Four thrusters on each vehicle need a rear closure, so 400 a year. It keeps the motor's driver board dry at 350 m (3.5 MPa outside) and is opened for repair with a hook spanner.

Depths count inward from the pod's end face, which is 46 mm in outside diameter:

- bore 41 mm down to 7 mm, thread M40 x 1 from 7 to 14 mm, clearance 40.4 mm to 16 mm, then 38 mm
- a motor carrier whose flat face lies 18 mm deep; the cap must hold it down
- a round driver board of 34 mm, its upper face 14.4 mm deep; its parts need the height above it

The seal is a 38.5 x 1.5 mm O-ring. A decorative button of 29.06 mm is pressed 2.5 mm deep into the middle of the outer face. This end is in full view.

Everything here is round, so the cap is turned from 6061-T6, then polished and bright anodised because it shows.

Its skirt carries the O-ring in a 38.5 mm groove. In the 41 mm bore that leaves 1.25 mm for a 1.5 mm cord, a squeeze of 17%. The M40 x 1 thread follows, and a 37.7 mm nose ends on the carrier, 18.1 mm below the cap's shoulder. The inside is bored to 35 mm, up to 1 mm below the shoulder, which leaves 13.5 mm above the board.

The nose is 0.1 mm longer than the carrier's face is deep. At an even 18 mm the cap's shoulder and its nose would land together, and a few hundredths in the lengths would decide whether the carrier is held down at all. The nose's 18.1 mm are held to ±0.02 mm, and the designers of pod and carrier are asked to keep the carrier's face 18 ±0.03 mm deep. The nose then lands first, and the shoulder stays 0.05 to 0.15 mm off the pod. The O-ring seals in the bore all the same, and the sea's 3.5 x π/4 x 41² = 4.6 kN puts less than 50 MPa on the nose's end.

The end wall is 7.5 mm thick under the button. As a supported plate of 35 mm it sees about 1.25 x 3.5 x 17.5²/7.5² = 24 MPa.

For the spanner, an M4 screw head stands in the rim as a stud. Its blind thread leaves 2.6 mm of metal to the dry side. The stud's seat is milled open to the cap's shoulder.

The part in FreeCAD (millimetres):

```python
"""Pod cap. z points outward along the pod, whose end face lies at z = 86: a depth of 18 is z = 68."""

import math
import FreeCAD as App
import Part
from FreeCAD import Vector

PITCH = {2: 0.4, 3: 0.5, 4: 0.7, 5: 0.8, 6: 1.0}  # ISO 261 coarse threads
POD_D = 46
POD_END = 86
POD_THREAD = 40
CARRIER_SEAT = 38
CARRIER_Z = 63
BUTTON_D = 29
CAP_END = 95
CAP_STUD_R = 21.5
CAP_STUD_Z = 89.6
CAP_STUD_SEAT = 7.1
NOSE_LEAD = 0.1  # the nose lands on the carrier before the shoulder meets the pod; its length is held to 0.02 either way


def outline(corners):
    """A face in the xz plane through corners (x, z). A third number rounds that corner, or chamfers it if negative."""
    points, runs = [Vector(c[0], 0, c[1]) for c in corners], []
    for k, (corner, here) in enumerate(zip(corners, points)):
        size = corner[2] if len(corner) > 2 else 0
        back = (points[k - 1] - here).normalize()
        on = (points[(k + 1) % len(points)] - here).normalize()
        half = back.getAngle(on) / 2
        cut = size / math.tan(half) if size > 0 else -size
        crown = here + (back + on).normalize() * (size / math.sin(half) - size) if size > 0 else None
        runs.append((size, here + back * cut, crown, here + on * cut))
    edges = []
    for (size, start, crown, end), following in zip(runs, runs[1:] + runs[:1]):
        if size > 0:
            edges.append(Part.Arc(start, crown, end).toShape())
        elif size < 0:
            edges.append(Part.LineSegment(start, end).toShape())
        edges.append(Part.LineSegment(end, following[1]).toShape())
    return Part.Face(Part.Wire(edges))


def turn(corners):
    """Revolves a half section of (diameter, z) corners about z."""
    face = outline([(c[0] / 2, *c[1:]) for c in corners])
    return face.revolve(Vector(0, 0, 0), Vector(0, 0, 1), 360)


def tapped(size, depth, above=0):
    """A blind thread, with its tap drill two pitches deeper."""
    core, floor = size - PITCH[size], depth + 2 * PITCH[size]
    tip = floor + core / 2 / math.tan(math.radians(59))
    return turn([(0, above), (size, above), (size, -depth), (core, -depth), (core, -floor), (0, -tip)])


PLUG_GROOVE = (1.7, 3.8)
PLUG_THREAD = (7.5, 13.5)


def plug(thread, face, way):
    """Corners from the flange's face to the thread's end; way is the side of that face on which the plug lies."""
    land, groove, relief = thread + 0.92, thread - 1.5, thread - 1.6
    steps = [(land, 0), (land, PLUG_GROOVE[0]), (groove, PLUG_GROOVE[0]), (groove, PLUG_GROOVE[1]), (land, PLUG_GROOVE[1]), (land, 5.5),
             (relief, 5.5), (relief, PLUG_THREAD[0]), (thread, PLUG_THREAD[0]), (thread, PLUG_THREAD[1], -0.6)]
    return [(d, face + way * depth, *corner) for d, depth, *corner in steps]


def cap_spigot(floor):
    """The part of a pod's cap that enters the pod and presses on the stator carrier"""
    nose, end = CARRIER_SEAT - 0.3, CARRIER_Z + 5 - NOSE_LEAD
    return [(0, floor), (35, floor, 1), (35, end), (nose, end, -0.3), (nose, POD_END - PLUG_THREAD[1]), *plug(POD_THREAD, POD_END, -1)[::-1], (POD_D, POD_END)]


CAP_INSIDE = POD_END - 1

part = turn([*cap_spigot(CAP_INSIDE), (POD_D, POD_END + 4, 6), (BUTTON_D + 5, CAP_END, 4), (BUTTON_D, CAP_END), (BUTTON_D, CAP_END - 2.5), (0, CAP_END - 2.5)])

# the stud's seat runs out through the cap's shoulder
r = CAP_STUD_SEAT / 2
low_left = Vector(-r, -CAP_STUD_R, POD_END - 1)
low_right = Vector(r, -CAP_STUD_R, POD_END - 1)
right = Vector(r, -CAP_STUD_R, CAP_STUD_Z)
top = Vector(0, -CAP_STUD_R, CAP_STUD_Z + r)
left = Vector(-r, -CAP_STUD_R, CAP_STUD_Z)
seat = Part.Face(Part.Wire([
    Part.LineSegment(low_left, low_right).toShape(),
    Part.LineSegment(low_right, right).toShape(),
    Part.Arc(right, top, left).toShape(),
    Part.LineSegment(left, low_left).toShape(),
])).extrude(Vector(0, -2, 0))
part = part.cut(seat)

# a hook spanner takes the stud
stud = tapped(4, 7.2, 1)
stud.Placement = App.Placement(Vector(0, -CAP_STUD_R, CAP_STUD_Z), App.Rotation(Vector(1, 0, 0), 90))
part = part.cut(stud)

result = part
Part.show(result)
```
